Job: carry the motion of a servo in the forearm down to the hand, pushing and pulling.

It hangs on two shoulder screws, one in the servo's crank and one in the hand, 105.0 apart. Each shoulder is 3.0 in diameter and 2.4 long, under a 5 mm head. Both levers are 9 long and swing 30 degrees each way, staying parallel. On the crank's axis, 9 from the rod's upper pin, sits a screw head 6.9 across; it lies in the same plane as the rod, which must pass it at every angle.

A stalled servo gives 1.5 N m. At the end of the swing the lever shrinks to 7.8, so count on 192 N in either direction. It works inside a soft glove, with no access for oiling. 120 a year.

Pushing decides it, since a thin rod buckles before it tears. A flat strip 6.4 wide and 2 thick in steel buckles at about 800 N over 105 mm, four times the 192 N. The same strip in aluminium would stand only 270. So I use DC01 sheet, laser-cut, tumbled and blackened.

The thickness of 2 leaves 0.4 of side play on the 2.4 shoulders, enough to keep the rod from binding.

The width is bounded by the screw head on the crank's axis. At 30 degrees the rod's middle passes 7.8 from that axis, and 7.8 - 3.45 - 3.2 leaves 1.1 mm.

Pulling is harmless: beside the hole 6.7 mm² remain, at 29 MPa. Both holes are reamed to 3.05 after cutting, because their play shows as a loose hand. Steel running dry on steel would soon widen them, so both eyes are greased as the rod is screwed on, before the glove covers them.

CAD program (build123d, mm):

```python
"""Wrist rod."""

import math
from collections import namedtuple
from functools import cache
from itertools import pairwise
from build123d import *

Y = Vector(0, 1, 0)
Z = Vector(0, 0, 1)
CUT = Mode.SUBTRACT
WRIST = -468


def belt(circles):
    """The face inside a belt that runs counter-clockwise round circles (x, y, r); a negative r bends it inward."""
    runs = []
    for (xa, ya, ra), (xb, yb, rb) in pairwise([*circles, circles[0]]):
        turn = math.atan2(yb - ya, xb - xa) - math.acos((ra - rb) / math.hypot(xb - xa, yb - ya))
        out = Vector(math.cos(turn), math.sin(turn))
        runs.append((Vector(xa, ya) + out * ra, Vector(xb, yb) + out * rb))
    edges = []
    for (a, b), (c, _) in pairwise([*runs, runs[0]]):
        edges += [Edge.make_line(a, b)] + ([Edge.make_tangent_arc(b, b - a, c)] if (c - b).length > 1e-6 else [])
    return Face(Wire(edges))


PITCH = {2: 0.4, 3: 0.5, 4: 0.7, 5: 0.8, 6: 1, 8: 1.25, 12: 1, 15: 1}
Bore = namedtuple("Bore", "at along d depth kind blind sink stretch", defaults=[None])  # stretch: between the centres of a slot's ends
POINTED = "pointed"  # a blind hole that ends in the drill's point


def bores(kind, d, spots, along, depth, blind=False, sink=0):
    """Holes that enter at spots: "plain", "tap" or "ream". sink is the diameter of a countersink."""
    return [Bore(Vector(p), Vector(along), d, depth, kind, blind, sink) for p in spots]


def slot_body(section, length):
    """A hole's section, turned round both ends of a slot that runs along y."""
    end = Pos(0, length / 2) * Solid.revolve(section, 180, Axis.Z)
    flank = Solid.extrude(Pos(0, -length / 2) * section, Y * length)
    return end.fuse(flank, Rot(0, 0, 180) * end, Rot(0, 0, 180) * flank)


def drill(holes):
    """Cuts holes in the part that is being built. A blind thread ends in three pitches of tap drill."""
    for h in holes:
        run_out = 3 * PITCH[h.d] if h.kind == "tap" and h.blind else 0
        r, core = h.d / 2, (h.d - run_out / 3) / 2
        mouth = [(h.sink / 2, 0), (r, h.sink / 2 - r)] if h.sink else [(r, 0)]
        end = [(core, h.depth), (core, h.depth + run_out)] if run_out else []
        section = Wire.make_polygon([(u, 0, v) for u, v in [(0, 0), *mouth, (r, h.depth), *end, (0, h.depth + run_out + 0.28 * h.d * (h.blind == POINTED))]])
        if h.kind == "slot":
            add(Plane(h.at, h.stretch.cross(h.along), h.along) * slot_body(Face(section), h.stretch.length), mode=CUT)
        else:
            add(Plane(h.at, z_dir=h.along) * Solid.revolve(Face(section), 360, Axis.Z), mode=CUT)


def sheet(outline, thick, holes=(), windows=(), edge_break=0):
    with BuildPart() as plate:
        extrude(outline, thick, dir=Z)
        if edge_break:
            chamfer(plate.faces().filter_by(Plane.XY).edges(), edge_break)
        for window in windows:
            extrude(window, thick, dir=Z, mode=CUT)
        drill(holes)
    return plate.part


LINK_T = 2
LINK_EYE_R = 3.2
LINK_HOLE = 3.05
WRIST_SERVO_Z = -363
WRIST_ROD = WRIST_SERVO_Z - WRIST


def rod_holes(length):
    return bores("ream", LINK_HOLE, [(0, 0, LINK_T), (0, length, LINK_T)], -Z, LINK_T)


@cache
def make_push_rod(length):
    return sheet(belt([(0, 0, LINK_EYE_R), (0, length, LINK_EYE_R)]), LINK_T, rod_holes(length))


result = make_push_rod(WRIST_ROD)
```
